- Purpose: stop the piston of a 16 mm air cylinder at the end of its inward stroke.
- Seat: a blind round cup in the aluminium end cover, 9 mm wide and 2 mm deep, undercut to 9.9 mm over its inner 1 mm. The part is pushed in by hand and must stay in.
- Piston: flat, stopping 4.5 mm from the cup's floor. Two spanner holes begin 5 mm from its centre and should not be struck.
- Blow: 0.05 J, with 121 N of thrust behind it. Or 0.028 J from a 5.5 kg load lowered at 100 mm/s, whose weight adds 54 N to the thrust: 175 N in all.
- Give: less than 1 mm, or a nut elsewhere hits the body.
- Air must reach the piston's face at once for the next stroke.
- Surroundings: greased air, 5 to 60 °C.
- Number: 15,000 a year.

A stop that gives, but by less than 1 mm, wants a hard elastomer: TPU of 95 Shore A, injection moulded. It is a ring 4.5 mm long, 8.9 mm across, with a 4 mm bore.

At the back, a bead 9.7 mm across and 0.9 mm long squeezes through the 9 mm mouth and opens in the undercut. A 0.4 mm bevel leads it in.

The nose stays inside the spanner holes. Seated on the piston, it would shut air out of a 7.5 mm circle, 22 % of the piston's area. Three slots, 1.2 mm wide and 0.5 mm deep, let air through to the middle.

The nose bears on about 25 mm², or 4.8 MPa at full thrust, and 7 MPa with the load's weight added. I estimate 0.65 mm of give under the rated blow, and about 0.9 mm at 70 °C. That is close to the limit. The lowered 5.5 kg load is worse: at the same stiffness the ring gives 0.7 mm, and about 1.03 mm at 70 °C, just over the limit. So the bore must shrink from 4 to 3 mm before the mould is made. The ring's section then grows from 49.6 to 55.1 mm², which makes it at least 11 % stiffer, and the lowered load presses it in by about 0.94 mm at 70 °C. That is still close, so a ring with the 3 mm bore must be tested hot, with that load, before the mould is made. The smaller bore also makes the bead harder to squeeze in, so the same trial must show that it still goes in by hand.

CAD program (build123d, mm):

```python
"""Rear bumper. Its nose, which meets the piston, is at z = 0; its back, on the cup's floor, is at z = 4.5."""

import math
from build123d import *

STROKE = 25
TRAVEL = STROKE + 0.5  # the middle of the stroke's tolerance, +1/0
BODY_L = 67
FRONT_WALL = 10.5
CLIP_RIM = 1.5
CLIP_T = 1
HOLDER_L = 8
PISTON_L = 10
COVER_L = 6
CUP_DEPTH = 2
FRONT_BUMPER_T = 2
REAR_BUMPER_D, REAR_BUMPER_BORE = 8.9, 4
BEAD_D, BEAD_T, BEAD_LEAD = 9.7, 0.9, 0.4
BUMPER_NOSE, BUMPER_DRAFT = 0.6, 1
VENTS, VENT_W, VENT_DEPTH = 3, 1.2, 0.5  # let the air under a seated bumper, so that the whole piston starts the stroke
HOLDER_X = FRONT_WALL + TRAVEL + FRONT_BUMPER_T
PISTON_X = HOLDER_X + HOLDER_L
CLIP_X = BODY_L - CLIP_RIM - CLIP_T  # the air holds cover and circlip against the groove's outer flank
COVER_X = CLIP_X - COVER_L
REAR_BUMPER_T = COVER_X + CUP_DEPTH - PISTON_X - PISTON_L


def half_section(points):
    """The sketch of a round piece from its (radius, height) corners."""
    with BuildSketch(Plane.XZ) as section:
        Polygon(*points, align=None)
    return section.sketch


outer_d = REAR_BUMPER_D
bore_d = REAR_BUMPER_BORE
thickness = REAR_BUMPER_T
bead = True

r, draft = outer_d / 2, thickness * math.tan(math.radians(BUMPER_DRAFT))
back = [(r, thickness)]
if bead:
    back = [(r, thickness - BEAD_T), (BEAD_D / 2, thickness - BEAD_T), (BEAD_D / 2, thickness - BEAD_LEAD), (BEAD_D / 2 - BEAD_LEAD, thickness)]
with BuildPart() as ring:
    revolve(half_section([(bore_d / 2 + draft, 0), (r - draft - BUMPER_NOSE, 0), (r - draft, BUMPER_NOSE), *back, (bore_d / 2, thickness)]), Axis.Z)
    with PolarLocations(0, VENTS):
        Box(r, VENT_W, VENT_DEPTH, align=(Align.MIN, Align.CENTER, Align.MIN), mode=Mode.SUBTRACT)

result = ring.part
```
